- Joins a rubber suction cup to a gripper body and houses the cup's check ball. 18 per gripper, 9,000 a year.
- Body hole, measured in from the body's face: O-ring seat Ø13.7 × 2.5, G1/4 thread to 8.9, floor with the valve seat at 11.
- Ball: Ø8. Shut, its centre is 7.65 mm deep; it must drop 2 mm from there onto a mesh disc, Ø9.3 × 0.5, pressed in under it.
- O-ring: 11 × 1.5.
- Cup neck: bore 11 mm, 9 mm long, then a ledge out to Ø15 and 6 mm of free depth. It is pushed on by hand and must hold 38 N.
- Tightened to 3 N m with a spanner; cups stand 44 mm apart.

Everything here is round but the spanner flats, so the fitting is turned from 17 mm hexagon bar in two chuckings. 6061-T6 is strong enough: 3 N m on G1/4 gives about 3,000 / (0.2 × 13.2) = 1,140 N of preload, or 31 MPa in the thinnest loaded ring, Ø11.3 outside and Ø9 inside.

That ring is the O-ring's groove. Ø11.3 in a Ø13.7 seat leaves 1.2 mm for a 1.5 mm cord.

The cage is Ø9, so the ball has 0.5 mm all round and the disc is a press fit. Its floor lies 7.65 − 2 − 4 − 0.5 = 1.15 mm below the body's face. The nose ends at 10.5 mm, half a millimetre short of the hole's floor, so the hexagon seats first.

On the cup side an 11.5 mm stem fills the neck. The barb is Ø13.5 with a 21° ramp to push on over and a square back behind the ledge. A 7 mm bore runs through.

The part in build123d (millimetres):

```python
"""Cup fitting. Barb for the cup, ISO 228 G1/4 thread, and the cage of the valve ball.

z = 0 is the face that bears on the body, and z runs toward the cup; SEAT_Y, BALL_Y and CAGE_FLOOR are depths into the body, toward -z.
"""

import math
from build123d import *

G14 = (13.157, 1.337, 11.8)  # ISO 228 G1/4
DRILL_ANGLE = 140
BREAK = 0.3
GLAND_DEPTH = 1.2
RING_SEAT_D = 13.7
SEAT_Y = 11
SEAT_MOUTH = 5
BALL_D, BALL_TRAVEL, CAGE_D = 8, 2, 9  # the ball lifts at 18 L/min; all 18 of a gripper at once take 325 L/min, under half of the 720 that its vacuum ejectors draw when free
BALL_SHUT_Y = SEAT_Y + (SEAT_MOUTH / 2 * math.cos(math.radians(DRILL_ANGLE / 2)) - BALL_D / 2) / math.sin(math.radians(DRILL_ANGLE / 2))
BALL_Y = BALL_SHUT_Y - BALL_TRAVEL
NECK_L = 9
HEX_AF, HEX_H, HEX_FACE_D, HEX_RUN, HEX_ANGLE = 17, 9, 16.6, 2, 30
THREAD_L, THREAD_CHAMFER, NOSE_D, NOSE_L, RELIEF_W = 6.8, 1, 11.2, 10.5, 2.5  # a pipe stud, tightened to 3 N m
STEM_D, BARB_D, BARB_TIP_D, BARB_L, BARB_LAND = 11.5, 13.5, 10, 5, 0.5  # a ramp of 21 degrees: on by hand with 50 N, off with 90
FITTING_BORE = 7
STRAINER_T = 0.5
CAGE_FLOOR = BALL_Y - BALL_D / 2 - STRAINER_T


def tan(degrees):
    return math.tan(math.radians(degrees))


FITTING_NOSE = [(NOSE_D / 2 - BREAK, -NOSE_L), (NOSE_D / 2, BREAK - NOSE_L), (NOSE_D / 2, -THREAD_L),
                (G14[0] / 2, THREAD_CHAMFER - THREAD_L)]
HEX_CHAMFER = [(HEX_FACE_D / 2, 0), (HEX_FACE_D / 2 + HEX_RUN, HEX_RUN * tan(HEX_ANGLE)),
               (HEX_FACE_D / 2 + HEX_RUN, HEX_H - HEX_RUN * tan(HEX_ANGLE)), (HEX_FACE_D / 2, HEX_H)]


def turned(outline):
    """The solid that an outline (radius, z) sweeps about z."""
    with BuildPart() as solid:
        with BuildSketch(Plane.XZ):
            Polygon(*outline, align=None)
        revolve(axis=Axis.Z)
    return solid.part


def bore(*steps, mouth=0, point=False):
    """A hole down from z = 0 in steps (diameter, depth), with a chamfer at its mouth or the drill's point at its end."""
    outline, top = [(0, 0)] + [(steps[0][0] / 2 + mouth, 0)] * bool(mouth), mouth
    for d, depth in steps:
        outline += [(d / 2, -top), (d / 2, -depth)]
        top = depth
    return turned(outline + [(0, -top - point * steps[-1][0] / 2 / tan(DRILL_ANGLE / 2))])


def sink(hole, plane, points):
    """Cuts a hole into the piece under way at each point of a face's plane."""
    with Locations(plane), Locations(*points):
        add(hole, mode=Mode.SUBTRACT)


relief, shoulder = RING_SEAT_D / 2 - GLAND_DEPTH, HEX_H + NECK_L
with BuildPart() as fitting:
    add(turned([(0, -NOSE_L), *FITTING_NOSE, (G14[0] / 2, -RELIEF_W), (relief, -RELIEF_W), (relief, 0),
                *HEX_CHAMFER, (STEM_D / 2, HEX_H), (STEM_D / 2, shoulder), (BARB_D / 2, shoulder),
                (BARB_D / 2, shoulder + BARB_LAND), (BARB_TIP_D / 2, shoulder + BARB_L), (0, shoulder + BARB_L)]))
    with BuildSketch(Plane.XY.offset(-NOSE_L)):
        RegularPolygon(HEX_AF / 2, 6, major_radius=False)
    extrude(amount=NOSE_L + shoulder + BARB_L, mode=Mode.INTERSECT)
    sink(bore((CAGE_D, NOSE_L - CAGE_FLOOR), (FITTING_BORE, NOSE_L + shoulder + BARB_L), mouth=BREAK), Plane.YX.offset(NOSE_L), [(0, 0)])

result = fitting.part
```
